At each end of a servo motor's rotor we need a place to add balancing putty. The ring sits on a shaft seat of 18.04 mm, against a core 42 mm across with eight 6.5 mm holes on a 28 mm circle, evenly spaced, which can take putty as well. Nobody will align it with those holes during assembly. The finished rotor has to pass through a 50 mm bore. The core carries strong magnets round its rim, whose field must not be short-circuited at the ends. The ring must not slip at 6,000 rpm or when the rotor reaches 140 °C, and the putty must not fly out. The shaft's keyway alone leaves about 8 g mm to correct. With two in a motor, that is 20,000 a year.

Aluminium 5052 does not carry the magnets' field, and a plain 3 mm disc with cut-outs is quick to stamp.

Aluminium grows more than steel, so the fit has to allow for heat. The bore is reamed to 17.97 mm, 0.07 mm tight. From 20 to 140 °C the ring gains 11 × 10⁻⁶ × 18 × 120 = 0.024 mm on the shaft and still grips.

Four curved pockets, 5 mm wide, lie on a radius of 14.5 mm. Their centre lines span 50°, more than the 45° between the core's holes, so each pocket opens into a hole however the ring is turned, and the putty can go deeper than the ring. The pockets leave 3 mm of metal outside them, which holds the putty in at speed. The 40 mm outside stays below the core and clears the bore.

The model, in build123d:

```python
"""Balance ring. Its pockets take the balancing putty; however the ring is turned, each opens into the core's holes, which take the rest."""

from build123d import *

CORE_BORE = 18
RING, RING_THICK = 40, 3
POCKETS, POCKET_WIDE, POCKET_ARC, POCKET_R = 4, 5, 50, (RING + CORE_BORE) / 4  # in each balance ring; the arc in degrees
RING_BORE = CORE_BORE - 0.03  # reamed under size, so that the aluminium stays tight on the hot shaft
UP = (Align.CENTER, Align.CENTER, Align.MIN)

with BuildPart() as ring:
    Cylinder(RING / 2, RING_THICK, align=UP)
    Hole(RING_BORE / 2)
    with BuildSketch():
        with BuildLine(mode=Mode.PRIVATE) as arc:
            CenterArc((0, 0), POCKET_R, -POCKET_ARC / 2, POCKET_ARC)
        with PolarLocations(0, POCKETS):
            SlotArc(arc.edge(), POCKET_WIDE)
    extrude(amount=RING_THICK, dir=(0, 0, 1), mode=Mode.SUBTRACT)

result = ring.part
```
